A single gas spring pushes up one corner of a centrifuge's lid with 600 N. The lid's plate is only 3 mm steel. Your part lies on top of it and leads that force to both hinges.

Positions are from the rotor axis, x right, y back. The spring's fork is screwed up from below at (−249, 234), with an M8 screw from the top. The hinge leaves, under the plate, cover x 159 to 223 on each side and y 265 to 293. Each has two M5 screws from the top, at x 169 and 213, y 275.

Keep clear of the plastic bosses, about 10 mm across, at (±252, 270), and of an M4 screw end that stands 0.9 mm out of the plate at (0, 264.5). The plate ends at y 289. Above it there are 14 mm, screw heads included. Hidden, dry, 2,500 a year.

The spring pushes about 40 mm from the nearest corner of the left hinge, so the plate there must carry 600 N × 40 mm = 24 N m. Across about 80 mm of width, the 3 mm plate alone would reach some 200 MPa, close to the yield of mild steel. A 6 mm bar brings this to about 50 MPa, even if it carries everything.

It is a flat piece of S235, laser-cut and zinc-plated, with no bends. With the M8 head on it, it still fits under the 14 mm.

The bar runs from the spring to the far hinge, so both hinges share the twist. It is widest at the left and tapers to 28 mm at the right, as the load falls off. Its back left corner is cut at a slant to pass the plastic boss. The hinge screws have 6 mm holes and the M8 a 9 mm one. Another 6 mm hole clears the M4 screw's end.

CAD program (build123d, mm):

```python
"""Hinge bar. Lies on the lid plate and leads the gas spring's push to both hinges."""

from math import cos, radians, sin
from build123d import *

UP = (0, 0, 1)
CUT = Mode.SUBTRACT


def polar(r, angle):
    return r * cos(radians(angle)), r * sin(radians(angle))


def mirrored(*points):
    return [(side * x, *rest) for x, *rest in points for side in (-1, 1)]


STRUT_X = -249
PLATE_Y = (-292, 289)
BAR_T = 6
LINER_SCREW_R = 264.5
LINER_ANGLES = range(30, 360, 60)
LINER_SCREWS = [polar(LINER_SCREW_R, a) for a in LINER_ANGLES]
HINGE_X = 191
HINGE_W = 64
HINGE_HIGH = mirrored(*[(HINGE_X + dx, 275) for dx in (-22, 22)])
STRUT_HIGH = 234


def outline(points):
    """A face through points (u, v) or (u, v, corner radius)."""
    face = Face(Wire.make_polygon([p[:2] for p in points]))
    for u, v, r in (p for p in points if len(p) > 2):
        face = face.fillet_2d(r, [face.vertices().sort_by_distance((u, v, 0))[0]])
    return face if face.normal_at().Z > 0 else -face


def rod(d, length, start=(0, 0, 0), way=UP):
    return Solid.make_cylinder(d / 2, length, Plane(start, z_dir=way))


def drilled(d, depth, places, way):
    return [rod(d, depth, p, way) for p in places]


def level(points, z):
    return [(x, y, z) for x, y in points]


BAR_HOLES = (6, HINGE_HIGH), (9, [(STRUT_X, STRUT_HIGH)])

end, back = HINGE_X + HINGE_W / 2 + 2, PLATE_Y[1] - 2
with BuildPart() as bar:
    extrude(outline([(STRUT_X - 15, STRUT_HIGH - 15, 6), (-end, STRUT_HIGH - 15), (end, back - 28, 6), (end, back, 6), (-end, back, 6), (STRUT_X - 15, STRUT_HIGH + 10, 6)]), BAR_T)
    for d, points in (*BAR_HOLES, (6, LINER_SCREWS[1:2])):
        add(drilled(d, BAR_T, level(points, 0), UP), mode=CUT)

result = bar.part
```
